When a spray cart (300 a year) has wound in its 14 mm hose, a 24 mm stop on the hose must swing this part forward by 10 degrees and so signal "home"; between times the hose runs through anywhere in 160 mm of width. It hangs on a 12 mm rod, the datum, between side plates 206 mm apart with a 2.5 mm washer at each end; the hose passes 54 mm below the rod, and a floor 87 mm below has an opening 36 mm wide, from 15 to 34 mm ahead, to limit the swing. An M12 proximity switch, with a 10.5 mm face and a range of 4 mm, looks inward from 102 mm right of the middle, 7 mm ahead and 67 mm below, and must lose sight of steel at the end of the swing; a spring pulls forward with 17 N, from a pin 94 mm ahead, 41 mm above and 89 mm left, and the stop should need 10 to 20 N.

One folded sheet does all of it. I cut it from 2.66 mm S235, which the switch sees well, fold two cheeks back for the rod and powder coat it. It is 200 mm wide, so the washers leave 1 mm of play.

The slot is 182 x 20 mm: the hose has 3 mm above and below, and the 24 mm stop can't pass. An ear on the left rises to the spring's height, 41 mm above the rod, so the stop needs 17 x 41/54, or 13 N, and about 1 N more for the flap's own weight, to start the swing. A 30 mm tongue dips into the floor's opening, whose ends stop it both ways.

The right cheek runs down as a vane 17 mm wide, 2 mm from the switch. Over 10 degrees it moves about 12 mm there, and its rear edge just clears the switch's face.

The model, in CadQuery:

```python
"""Flap. Hangs inside the outlet from its pivot at the origin. When the hose stop swings it against its spring, its right vane leaves the sensor."""

import cadquery as cq

PLATE = 2.66
BEND_R = 3
SHELF_Z = 278
HOSE_D = 14
ROD_D = 12
HOLD_DOWN_D = 20
SILL_Z = 294
HOSE_Z = SILL_Z + (HOLD_DOWN_D + HOSE_D) / 2
FLAP_PIVOT = (-124, 365)
FLAP_Y = -106
FLAP_HALF = 100
FLAP_TONGUE = 30
FLAP_SLOT = (182, 20)
FLAP_VANE = 17
FLAP_EAR = (-89, 406)

face, low, back, ear = FLAP_Y - FLAP_PIVOT[0], SHELF_Z + 3 - FLAP_PIVOT[1], -11, FLAP_EAR[1] - FLAP_PIVOT[1]
inner = FLAP_HALF - PLATE
outer_r = BEND_R + PLATE

flap = (
    cq.Workplane("XY", origin=(0, 0, low))
    .moveTo(FLAP_HALF, back)
    .lineTo(FLAP_HALF, face - outer_r)
    .tangentArcPoint((-outer_r, outer_r))
    .lineTo(-FLAP_HALF + outer_r, face)
    .tangentArcPoint((-outer_r, -outer_r))
    .lineTo(-FLAP_HALF, back)
    .lineTo(-inner, back)
    .lineTo(-inner, face - outer_r)
    .tangentArcPoint((BEND_R, BEND_R))
    .lineTo(inner - BEND_R, face - PLATE)
    .tangentArcPoint((BEND_R, -BEND_R))
    .lineTo(inner, back)
    .close()
    .extrude(12 - low)
)

vane_cut = (
    cq.Workplane("YZ")
    .polyline([(back, low), (face - FLAP_VANE, low), (face - FLAP_VANE, -30), (back, -12)])
    .close()
    .extrude(FLAP_HALF, both=True)
)

front = cq.Workplane("XZ", origin=(0, face, 0))
tongue = (
    front.center(0, low)
    .placeSketch(cq.Sketch().rect(FLAP_TONGUE, 22).vertices().fillet(2))
    .extrude(PLATE)
)
spring_ear = (
    front.center(FLAP_EAR[0], ear / 2 + 5)
    .placeSketch(cq.Sketch().rect(10, ear).vertices().fillet(4))
    .extrude(PLATE)
)
hook_hole = front.center(FLAP_EAR[0], ear).circle(1.75).extrude(PLATE)  # for the spring's hook
hose_slot = front.center(0, HOSE_Z - FLAP_PIVOT[1]).slot2D(*FLAP_SLOT).extrude(PLATE)
rod = cq.Workplane("YZ").circle(ROD_D / 2 + 0.2).extrude(1.5 * FLAP_HALF, both=True)

result = (
    flap.cut(vane_cut)
    .union(tongue)
    .union(spring_ear)
    .cut(hook_hole)
    .cut(hose_slot)
    .cut(rod)
)
```
